Body of a coolant-splashed servo motor: 3,000 a year, 1.2 kg at most, inside radius 51. z runs rearward from the mounting face; angles anticlockwise from the top, seen from behind.

Front shield: shoulder z 9, spigot 85.96 x 6, 3 mm dowel at radius 46, 225°.
Stator: 86.09 steel, z 33–141, 14 Nm, 120 °C, notched at 115° for 4 x 8 pins.
Retaining ring in front of the stator: 2.5 thick, z 30–32.5, groove 88.6 x 2.65.
Rear shield: 85.92, front rim z 155, pulled forward with 22 kN; M4 clocking screw, 60°, z 160.
Cover: shoulder z 225, spigot 85.92 x 6, M3 on circle 92 at 60°, 180°, 300°.
Cable holes: 18 mm, ±19°, z 153.
Terminal box: M4, ±44°, z 132.5/162.5.
Bracket: foot 17 wide, z 133–144, 48.2 above axis; M3 at x ±4, z 136.5.
Earth lug: M4, 0°, z 158.
Nameplate: z 84.5–124.5, 46–134°; 2 mm rivets mid-length, 49° and 131°.

The mass limit picks the metal: with a 6 mm wall this body weighs about 1.0 kg in 6061-T6 and 3.0 kg in steel. It is turned and bored from both ends of a tube, then milled, drilled in a jig and painted.

Outside it is 98, inside 86. Between z 141 and 155 the bore narrows to 82. This one land stops the stator from the front and the rear shield from behind. The 22 kN puts about 66 MPa on it, allowing for the cable holes.

The stator's 0.09 mm shrink is lost near 110 °C, so two reamed holes of 3.98 at 115° take pins for the torque, 333 N in all. At z 92 and 117 the nameplate hides them.

The cover's M3 threads lie in the middle of the wall, with 1.5 mm of metal on each side. A milled flat seats the bracket, and a shallow spot face seats the earth lug. That spot is masked before painting: under paint the lug would not earth the body.

The model, in CadQuery:

```python
"""Tube."""

from math import cos, radians, sin, tan
import cadquery as cq

LEAD = 0.5  # lead-in chamfer
END_PLAY = 0.1  # behind circlips and retaining rings that have no shim or spring
PIN_GRIP = 0.02
DOWEL, DOWEL_STAND = (3, 8), 3.5  # ISO 2338
DOWEL_DEPTH = DOWEL[1] - DOWEL_STAND + 1
PITCH = {2.5: 0.45, 3: 0.5, 4: 0.7, 5: 0.8, 10: 0.75}
THIRDS = (60, 180, 300)
SHIELD_PIN_RADIUS, SHIELD_PIN_ANGLE = 46, 225  # the dowel that clocks the tube to the front shield
TUBE_D, TUBE_BORE, TUBE_LAND_D = 98, 86, 82  # outside, bore, bore at the land
TUBE_FRONT_Z, TUBE_REAR_Z = 9, 225
LEAD_HOLE_D, LEAD_HOLE_ANGLE, LEAD_HOLE_Z = 18, 19, 153  # one on each side of the top
EARTH_Z = 158
EARTH_SPOT_D = 10
EARTH_SPOT_DEPTH = 0.4
STACK_RING, STACK_RING_Z = (88.6, 2.5, 2.65), 30  # groove, thickness, groove width
STACK_PIN, STACK_PIN_ANGLE, STACK_PIN_ZS = (4, 8), 115, (92, 117)  # under the rating plate; they clock the stack and carry its torque, hot or cold
CLOCK_ANGLE = 60
CLOCK_Z = 160
PLATE_Z = 104.5
RIVET_D = 2
RIVET_HOLE_DEPTH = 4.3
RIVET_ANGLES = (49, 131)
SHEET_T = 0.5
SHEETS = 216
STACK_Z = 33
STACK_END_Z = STACK_Z + SHEETS * SHEET_T
REAR_RIM_Z = 155
COVER_SCREW_CIRCLE = 92
SEAM = 0.3
BOX_SCREW_ANGLE = 44
BOX_SCREW_ZS = (132.5, 162.5)
BOX_SCREWS = [(side * BOX_SCREW_ANGLE, z) for side in (1, -1) for z in BOX_SCREW_ZS]
BRACKET_W = 58
BRACKET_Y = 48.2
BRACKET_Z = 133
BRACKET_RISER_Z = 143.5
BRACKET_SCREWS = [(x, BRACKET_Y, 136.5) for x in (-4, 4)]


def polar(radius, angle):
    return (-radius * sin(radians(angle)), radius * cos(radians(angle)))


def circle_of(diameter, angles):
    return [polar(diameter / 2, a) for a in angles]


def radial(angle, radius, z):
    """A plane on a cylinder about the axis, looking outward."""
    return cq.Plane(origin=(*polar(radius, angle), z), xDir=(0, 0, 1), normal=(*polar(1, angle), 0))


def upright(x, y, z):
    """A place that looks up."""
    return cq.Plane(origin=(x, y, z), xDir=(1, 0, 0), normal=(0, 1, 0))


def turned(contour):
    """A round piece about the Z axis, from its half section."""
    return cq.Workplane("XZ").polyline(contour).close().revolve(360, (0, 0, 0), (0, 1, 0))


def drill_depth(thread, depth):
    return depth + 2 * PITCH[thread]


def tapped(thread, depth):
    """A blind tapped hole below z = 0, with the tap drill's run-out and point."""
    core, floor = (thread - PITCH[thread]) / 2, -drill_depth(thread, depth)
    return turned([(0, 0), (thread / 2, 0), (thread / 2, -depth), (core, -depth), (core, floor), (0, floor - core * tan(radians(31)))])


def plain(plane, diameter, depth):
    """A plain hole below a plane."""
    return cq.Workplane(plane).workplane(offset=1).circle(diameter / 2).extrude(-(depth + 1))


def circlip_groove(clip, face_z, way, play=END_PLAY):
    """(root diameter, from z, to z) of the groove whose circlip bears on face_z."""
    root, thickness, width = clip
    far = face_z + way * (thickness + play)
    return (root, *sorted((far, far - way * width)))


SHIELD_PIN = polar(SHIELD_PIN_RADIUS, SHIELD_PIN_ANGLE)
TUBE_FRONT_BORE = [(TUBE_BORE / 2 + LEAD, TUBE_FRONT_Z), (TUBE_BORE / 2, TUBE_FRONT_Z + 1.5), (TUBE_BORE / 2, STACK_END_Z), (TUBE_LAND_D / 2, STACK_END_Z)]
TUBE_REAR_BORE = [(TUBE_BORE / 2 + LEAD, TUBE_REAR_Z), (TUBE_BORE / 2, TUBE_REAR_Z - 1.5), (TUBE_BORE / 2, REAR_RIM_Z), (TUBE_LAND_D / 2, REAR_RIM_Z)]
TUBE_OUTSIDE = [(TUBE_D / 2 - SEAM, TUBE_FRONT_Z), (TUBE_D / 2, TUBE_FRONT_Z + SEAM), (TUBE_D / 2, TUBE_REAR_Z - SEAM), (TUBE_D / 2 - SEAM, TUBE_REAR_Z)]
TUBE_WALL = (TUBE_D - TUBE_BORE) / 2
TUBE_RADIAL_THREADS = [*BOX_SCREWS, (CLOCK_ANGLE, CLOCK_Z)]
COVER_THREAD_DEPTH = 7.5
STACK_RING_GROOVE = circlip_groove(STACK_RING, STACK_RING_Z + STACK_RING[1], -1)
LEAD_HOLE_ANGLES = (LEAD_HOLE_ANGLE, -LEAD_HOLE_ANGLE)
BRACKET_FLAT_Z = (BRACKET_Z - 0.5, BRACKET_RISER_Z + 1)

tube = turned([*TUBE_OUTSIDE, *TUBE_REAR_BORE, *TUBE_FRONT_BORE[::-1]])

groove_d, groove_z0, groove_z1 = STACK_RING_GROOVE
tube = tube.cut(cq.Workplane("XY", origin=(0, 0, groove_z0)).circle(groove_d / 2).extrude(groove_z1 - groove_z0))

for a in LEAD_HOLE_ANGLES:
    tube = tube.cut(plain(radial(a, TUBE_D / 2, LEAD_HOLE_Z), LEAD_HOLE_D, 2 * TUBE_WALL))

bracket_flat = (
    cq.Workplane("XY")
    .box(BRACKET_W, 1, BRACKET_FLAT_Z[1] - BRACKET_FLAT_Z[0], centered=(True, False, False))
    .translate((0, BRACKET_Y, BRACKET_FLAT_Z[0]))
)
tube = tube.cut(bracket_flat)
for place in BRACKET_SCREWS:
    tube = tube.cut(plain(upright(*place), 3, TUBE_WALL + 1))

for z in STACK_PIN_ZS:
    tube = tube.cut(plain(radial(STACK_PIN_ANGLE, TUBE_D / 2, z), STACK_PIN[0] - PIN_GRIP, TUBE_WALL + 1))

front = cq.Plane(origin=(*SHIELD_PIN, TUBE_FRONT_Z), xDir=(1, 0, 0), normal=(0, 0, -1))
tube = tube.cut(plain(front, DOWEL[0] - PIN_GRIP, DOWEL_DEPTH))

tube = tube.cut(plain(radial(0, TUBE_D / 2, EARTH_Z), EARTH_SPOT_D, EARTH_SPOT_DEPTH))
for a, z in [*TUBE_RADIAL_THREADS, (0, EARTH_Z)]:
    tube = tube.cut(plain(radial(a, TUBE_D / 2, z), 4, TUBE_WALL + 1))

for a in RIVET_ANGLES:
    tube = tube.cut(plain(radial(a, TUBE_D / 2, PLATE_Z), RIVET_D, RIVET_HOLE_DEPTH))

for x, y in circle_of(COVER_SCREW_CIRCLE, THIRDS):
    tube = tube.cut(tapped(3, COVER_THREAD_DEPTH).translate((x, y, TUBE_REAR_Z)))

result = tube
```
